Wanted: the front member of a robot torso's spine. With a like member 76 mm behind it, it joins waist, shoulders and neck. Sizes are in x from the centre line and z from the underside of the waist hub.

- Waist hub: M4 at x = ±24, z = 5 and 15.
- Shoulder mounts, 8 mm thick: M4 at x = ±102, z = 316, 336 and 354.
- Neck deck: M4 at x = ±36, z = 354.
- Loudspeaker on M3 standoffs, on a 42 mm square about z = 156.
- Circuit board on M3 standoffs, x = ±45, z = 242 and 302.
- Cables pass from back to front at z = 212 and 324, through bushes for 34 mm holes.
- Both shoulders together can twist the torso forward with 60 N m.
- It comes off forward, to reach what lies behind. Dry rooms, 40 a year.

Everything mounts on one plane, so this is a flat plate: 5052-H32 sheet, laser-cut, drilled and left bare, with no bends.

The two members share the 60 N m as a push and a pull. At 81 mm between their middles that is about 740 N each. The weakest section is at a 34 mm hole in the 64 mm wide lower part: 30 × 5 = 150 mm², so about 5 N/mm².

The outline follows the screws. It is 64 mm wide at the waist and flares to 214 mm at the shoulders, with a 40 mm radius where the flare starts. It ends 5 mm outside the mounts' screw line and 7 mm above the top row.

All its screw holes are plain clearance holes, 4.5 and 3.4 mm, with the threads in the neighbours and standoffs. So the plate lifts off forward with speaker and board on it. Two 34 mm windows take the cable bushes; a third sits at z = 104.

CAD program (FreeCAD, mm):

```python
"""Spine plate front. z counts from the floor the robot stands on: the waist hub's underside is at z = 1136. The front face is at y = 0."""

import math
import FreeCAD as App
import Part
from FreeCAD import Vector

SHOULDER_X = 158
CLEAR = {2: 2.4, 2.5: 2.9, 3: 3.4, 4: 4.5, 5: 5.5, 6: 6.6, 8: 9}
Y = Vector(0, 1, 0)


def grid(us, vs):
    return [(u, v) for u in us for v in vs]


def both(v):
    return -v, v


def symmetric(half):
    """The whole outline from its half on the +u side."""
    return [*half, *((-p[0], *p[1:]) for p in reversed(half) if p[0])]


def outline(corners):
    """A face through corners (u, v, radius)."""
    at, ends, edges = [Vector(u, 0, v) for u, v, radius in corners], [], []
    for k, p in enumerate(at):
        radius = corners[k][2]
        a, b = (at[k - 1] - p).normalize(), (at[(k + 1) % len(at)] - p).normalize()
        half = a.getAngle(b) / 2
        back = radius / math.tan(half)
        ends.append((p + a * back, p + (a + b).normalize() * (radius / math.sin(half) - radius), p + b * back))
    for (start, middle, end), following in zip(ends, ends[1:] + ends[:1]):
        edges.append(Part.Arc(start, middle, end).toShape())
        edges.append(Part.LineSegment(end, following[0]).toShape())
    return Part.Face(Part.Wire(edges))


def holes(points, d, depth):
    return [Part.makeCylinder(d / 2, depth, Vector(u, 0, v), Y) for u, v in points]


MODULE_OUT = 9
MODULE_WALL = 5
HUB_BOARD_HOLES = tuple(grid(both(45), both(30)))


def shifted(points, at):
    return [(u + at[0], v + at[1]) for u, v in points]


PELVIS_Z = (1108, 1132)
WAIST_FACE = PELVIS_Z[1] - MODULE_WALL
SPINE_T = 5
SPINE_X = 32
SPINE_FLARE = (1335, 1442)
SPINE_TOP = 1497
WAIST_HUB_Z = (WAIST_FACE + MODULE_OUT, WAIST_FACE + MODULE_OUT + 20)
WAIST_HUB_SCREWS = grid(both(24), (WAIST_HUB_Z[0] + 5, WAIST_HUB_Z[1] - 5))
LINK_FLANGE = (46, 51)  # the shoulder link's flange, inward from the shoulder's centre
PITCH_FACE = SHOULDER_X - LINK_FLANGE[1] - MODULE_OUT
MOUNT_T = 8
MOUNT_SCREW_Z = (1452, 1472, 1490)
NECK_DECK_SCREWS = grid(both(36), (1490,))
SPINE_WINDOW_D, SPINE_WINDOWS, SPINE_CABLE_WINDOWS = 34, grid((0,), (1240,)), grid((0,), (1348, 1460))
SPEAKER_Z = 1292
SPEAKER_HOLES = grid(both(21), both(21))
HUB_BOARD_Z = 1408


def mount_screws():
    return grid(both(PITCH_FACE + MOUNT_T / 2), MOUNT_SCREW_Z)


clear = {3: shifted(SPEAKER_HOLES, (0, SPEAKER_Z)) + shifted(HUB_BOARD_HOLES, (0, HUB_BOARD_Z))}
windows = {SPINE_WINDOW_D: SPINE_WINDOWS + SPINE_CABLE_WINDOWS}

wide = PITCH_FACE + MOUNT_T + 1
plate = outline(symmetric([(SPINE_X, WAIST_HUB_Z[0], 3), (SPINE_X, SPINE_FLARE[0], 40), (wide, SPINE_FLARE[1], 12), (wide, SPINE_TOP, 5)])).extrude(Y * SPINE_T)
cuts = holes(WAIST_HUB_SCREWS + mount_screws() + NECK_DECK_SCREWS, CLEAR[4], SPINE_T)
for m, points in clear.items():
    cuts += holes(points, CLEAR[m], SPINE_T)
for d, points in windows.items():
    cuts += holes(points, d, SPINE_T)

result = plate.cut(cuts)
Part.show(result)
```
